This part is both the housing and the flux path of a round gripper magnet. Heights are measured from its mounting face.

- A flat bracket covers the back. One central M6 screw enters 8 to 10 mm.
- A ring-shaped coil drops in from the working face: bore 22.4 mm, outside 43.5 mm (cut back to 39 mm where it passes the leads), height 19.5 mm. Resin covers it 2 mm deep and ends 0.5 mm below the working face.
- Two leads in a sleeve 3.2 mm wide and 1.8 mm thick leave radially at height 5.8 mm. Inside, they turn up on a 4 mm centreline radius and stand 20.7 mm from the axis. They are pushed in from outside, slanting upward.
- 350 ampere-turns must hold flat steel 6 mm thick with 400 N across 0.1 mm. Thinner sheet is held with less.
- When the current stops it lets go; light parts may cling slightly.
- Coolant and dust.
- Room: 55 mm diameter, 30 mm high.
- 10,000 a year, at low cost.

Every joint in the flux path would cost ampere-turns, so pole, base and rim are one piece of S235, turned from bar and nickel-plated against coolant. Purer iron would release better but costs more.

The 22 mm pole and 44 mm bore clear the coil by 0.2 and 0.25 mm a side. A 2.5 mm rim gives 365 mm² of steel against the pole's 380. At 400 N the flux is 0.38 mWb, which the 4.5 mm base carries at 1.2 T round the pole's foot. The groove is 22 mm deep: coil 19.5, resin 2, recess 0.5. It is milled in the set-up that faces pole and rim, so both touch the workpiece.

The M6 is blind, tapped 12 mm deep up into the pole. The sleeve already bends upward within the wall and fills heights from 4.9 to 8.3 mm, so the 5 mm lead hole is centred at 6.5. Its countersink is outside, where the leads enter.

The part in OpenSCAD (millimetres):

```openscad
// Cup.

$fn = 192;
eps = 0.01;

CUP_D = 49;
CUP_H = 26.5;
BORE_D = 44;
POLE_D = 22;
EDGE_CHAMFER = 0.5;
LEAD_IN = 0.3;
BASE = 4.5;
FLOOR_R = 0.2;
// M6 x 1 - 6H for the robot's bracket
THREAD_D = 6;
THREAD_PITCH = 1;
THREAD_DEPTH = 12;
CORE_D = THREAD_D - THREAD_PITCH;
CORE_DEPTH = 15;
DRILL_ANGLE = 140;
CORE_POINT = CORE_D / 2 / tan(DRILL_ANGLE / 2);
SINK_D = 7;
LEAD_HOLE_D = 5;
LEAD_HOLE_Z = 6.5;
LEAD_HOLE_DEPTH = 3;
LEAD_SINK_D = 6;
LEAD_DRILL_ANGLE = 118;
LEAD_HOLE_POINT = LEAD_HOLE_D / 2 / tan(LEAD_DRILL_ANGLE / 2);

// What drill and countersink take out of the cup's side.
module lead_hole() {
    mouth = CUP_D / 2;
    full = CUP_D / 2 - LEAD_HOLE_DEPTH;
    translate([0, 0, LEAD_HOLE_Z])
        rotate([0, 90, 0])
            rotate_extrude($fn = 96)
                polygon([
                    [0, mouth + eps],
                    [LEAD_SINK_D / 2, mouth + eps],
                    [LEAD_SINK_D / 2, mouth],
                    [LEAD_HOLE_D / 2, mouth - (LEAD_SINK_D - LEAD_HOLE_D) / 2],
                    [LEAD_HOLE_D / 2, full],
                    [0, full - LEAD_HOLE_POINT]
                ]);
}

module blank_profile() {
    r = CUP_D / 2;
    polygon([
        [0, 0],
        [r - EDGE_CHAMFER, 0],
        [r, EDGE_CHAMFER],
        [r, CUP_H - EDGE_CHAMFER],
        [r - EDGE_CHAMFER, CUP_H],
        [0, CUP_H]
    ]);
}

// Ring groove for the coil
module groove_profile() {
    offset(r = FLOOR_R, $fn = 32)
        offset(delta = -FLOOR_R)
            translate([POLE_D / 2, BASE])
                square([(BORE_D - POLE_D) / 2, CUP_H - BASE + FLOOR_R + eps]);
    polygon([
        [POLE_D / 2, CUP_H - LEAD_IN],
        [BORE_D / 2, CUP_H - LEAD_IN],
        [BORE_D / 2 + LEAD_IN + eps, CUP_H + eps],
        [POLE_D / 2 - LEAD_IN - eps, CUP_H + eps]
    ]);
}

// Blind M6 in the mounting face
module thread_profile() {
    polygon([
        [-eps, -eps],
        [SINK_D / 2, -eps],
        [SINK_D / 2, 0],
        [THREAD_D / 2, (SINK_D - THREAD_D) / 2],
        [THREAD_D / 2, THREAD_DEPTH],
        [CORE_D / 2, THREAD_DEPTH],
        [CORE_D / 2, CORE_DEPTH],
        [0, CORE_DEPTH + CORE_POINT],
        [-eps, CORE_DEPTH + CORE_POINT]
    ]);
}

difference() {
    rotate_extrude()
        difference() {
            blank_profile();
            groove_profile();
            thread_profile();
        }
    // Lead hole, countersunk on the side that the leads enter from
    lead_hole();
}
```
